Two parallel beams form the bridge on which the pusher carriage runs; this is the one with the motor. y runs along it, zero above the pallet line.

It rests on posts at y = -1,000 and 3,620, and a stay holds its outer side at 1,254. On the inner side a roller track is welded on, and a chain loop, 138 mm high over all, runs beside it at the beam's mid height; the beam must screen it. At y = 3,501.5 a gearmotor bolts on outside by four M8 at ±70 and ±28 mm, with a 30 mm shaft. At -880 an idle shaft sits in a two-bolt bearing, bolts 117 mm apart, and must shift 20 mm outward. The bearing slides on a slotted plate, 6 mm thick, that is welded on outside over the beam's holes; its M12 bolts go into a loose nut plate on the inner side. Buffer feet bolt on top with M10, 35 mm outside the inner face, at y = -700, -758, 2,080 and 2,138. End plates close the bridge at -1,044 and 3,714. Half the 200 kg carriage rolls on it. Thirty a year.

The chain loop sets the height, not the load. A channel 180 mm high covers the 138 mm loop with about 20 mm to spare above and below. Its flat back faces inward for the track; its open side takes the gearmotor, bearing and stay. I use cold-formed 180 × 70 × 8 mm in S235, sawn to 4,758 mm.

On the longer span 1 kN gives 1 × 2.37 / 4 = 0.59 kNm, only 5 MPa, and a sag of about 0.1 mm, so the carriage runs level.

The motor end has a 45 mm shaft hole and four 9 mm holes. At the idle end the holes are plain rounds, large enough for the 20 mm of travel: 55 mm for the shaft and 34 mm for each bolt. They can be drilled or bored without milling slots, as the welded plate has the slots and carries the bearing. The upper flange has four 11 mm holes for the buffers, 35 mm from the back.

The model, in FreeCAD:

```python
"""Bridge right beam. It lies along z, which is the brief's y with the same zero; +x is up, and +y points outward from the inner face."""

import math
import FreeCAD as App
import Part
from FreeCAD import Vector

SIDES = (-1, 1)
CORNERS = [(i, j) for i in SIDES for j in SIDES]
CHANNEL_180 = {"w": 180, "h": 70, "wall": 8}  # the channels are cold formed; their corners are drawn sharp
CHANNEL_160 = {"w": 160, "h": 65, "wall": 8}
SHAFT_D = 30
CLEAR = {8: 9, 10: 11}  # ISO 273
BEARINGS = {30: {"bolts": 117, "bolt": 12}}  # UCFL206, by shaft diameter
SHAFT_PASS = 15  # a shaft's hole in a wall is this much wider
CHAIN_TAKE_UP = {"travel": 20}  # outward from where the shaft is drawn
CHAIN_12B = {"pitch": 19.05}  # ISO 606
BUFFER_H = 30
MOTOR_BOLT = 8
MOTOR_BOLTS = [(70 * i, 28 * j) for i, j in CORNERS]
BRIDGE_X = 400
BRIDGE_Y = (-1044, 3714)
BRIDGE_WEB_X = BRIDGE_X - CHANNEL_180["h"]
PUSH_STROKE = 2500
PUSHER_PITCHES = 230
PUSHER_IDLE_Y = -880
PUSHER_DRIVE_Y = PUSHER_IDLE_Y + PUSHER_PITCHES * CHAIN_12B["pitch"]
GANTRY_Y = -560
GANTRY_CHEEK = (CHANNEL_160["w"], 130, 8)
PUSHER_BUFFER_X = 365
PUSHER_BUFFER_Y = {end: GANTRY_Y + PUSH_STROKE * (end > 0) + end * (GANTRY_CHEEK[0] / 2 + BUFFER_H) for end in SIDES}
BUFFER_FOOT_BOLTS = [(0, 30), (0, 88)]


def bar(section, start, end):
    """A length of stock along z."""
    w, h, wall = section["w"], section["h"], section["wall"]
    outer = Part.makeBox(w, h, end - start, Vector(-w / 2, 0, start))
    inner = Part.makeBox(w - 2 * wall, h, end - start, Vector(-w / 2 + wall, wall, start))
    return outer.cut(inner)


def web_holes(d, points):
    """Holes through a beam's web at (along, across)."""
    return [Part.makeCylinder(d / 2, 400, Vector(v, -200, u), Vector(0, 1, 0)) for u, v in points]


def flange_holes(d, gauge, stations):
    """Holes through the flange on the +x side, at the gauge from the back."""
    return [Part.makeCylinder(d / 2, 1000, Vector(0, gauge, s), Vector(1, 0, 0)) for s in stations]


def take_up_seat(u, v=0):
    """Room in a web for a shaft and its bearing's bolts to move toward the beam's end."""
    travel = CHAIN_TAKE_UP["travel"]
    bearing = BEARINGS[SHAFT_D]
    middle = u + math.copysign(travel / 2, u)
    return (web_holes(SHAFT_D + travel + 5, [(middle, v)])
            + web_holes(bearing["bolt"] + travel + 2, [(middle + s * bearing["bolts"] / 2, v) for s in SIDES]))


def motor_seat(u, v=0):
    return (web_holes(SHAFT_D + SHAFT_PASS, [(u, v)])
            + web_holes(CLEAR[MOTOR_BOLT], [(u + a, v + b) for a, b in MOTOR_BOLTS]))


def bridge_beam():
    holes = take_up_seat(PUSHER_IDLE_Y)
    holes += flange_holes(CLEAR[10], PUSHER_BUFFER_X - BRIDGE_WEB_X, [y + end * v for end, y in PUSHER_BUFFER_Y.items() for u, v in BUFFER_FOOT_BOLTS])
    return bar(CHANNEL_180, *BRIDGE_Y).cut(holes)


piece = bridge_beam().cut(motor_seat(PUSHER_DRIVE_Y))

result = piece.removeSplitter()
Part.show(result)
```
